- Cuts grass on a mower's disc that spins at 2,300 rpm in either direction. Must fold away when it hits a stone.
- Datum: pivot axis, 80 mm from the disc's axis.
- Pivot: a 6 mm shoulder, 1 mm long between an 11 mm head below and a spacer above. The blade must swing freely on it.
- Cutting circle: 220 mm.
- It swings in a round pocket 8 mm deep; behind the pivot there is room for a 15 mm radius.
- Wet grass, sand and stones. The owner replaces blades, so they should be cheap.
- 60,000 a year for new mowers, three to each.

A light blade carries little energy into a stone, so thin strip is right: 0.6 mm hard stainless spring steel, which springs back and doesn't rust. It is blanked, and then its edges are ground.

The blade is 18 mm wide and reaches 29.6 mm past the pivot. Its corners, 9 mm off the middle, then run on a radius of √(109.6² + 9²) = 110 mm. Both long edges have a 12° bevel, since the disc turns either way.

The 6.2 mm hole and 0.4 mm of play between head and spacer let it swing. The tail is 8 mm long with cut corners, so it sweeps under 10 mm.

At about 2.5 g the pull at speed is 0.0025 × 241² × 0.091 = 13 N. Across the hole that is only 2 to 3 MPa, so wear and impact settle the blade's life, not the spin.

CAD program (CadQuery, mm):

```python
"""Blade. Both long edges cut, so the cutter may run either way."""

import math
import cadquery as cq

CUT_D = 220
PIVOT_R = 80
BLADE_W = 18
BLADE_T = 0.6
BLADE_TAIL = 8
BLADE_BEVEL = 12
BLADE_HOLE = 6.2
BLADE_L = round(math.sqrt((CUT_D / 2) ** 2 - (BLADE_W / 2) ** 2) - PIVOT_R, 1)


def slope(degrees):
    return math.tan(math.radians(degrees))


def blade_plan():
    half = BLADE_W / 2
    return [(-BLADE_TAIL, 4 - half), (4 - BLADE_TAIL, -half), (BLADE_L, -half), (BLADE_L, half), (4 - BLADE_TAIL, half), (-BLADE_TAIL, half - 4)]


half, land = BLADE_W / 2, BLADE_T / slope(BLADE_BEVEL)
section = (
    cq.Workplane("YZ")
    .polyline([(-half, 0), (half, 0), (half - land, BLADE_T), (land - half, BLADE_T)])
    .close()
    .extrude(BLADE_L + 1, both=True)
)
blade = (
    cq.Workplane("XY")
    .polyline(blade_plan())
    .close()
    .moveTo(0, 0)
    .circle(BLADE_HOLE / 2)
    .extrude(BLADE_T)
    .intersect(section)
)

result = blade
```
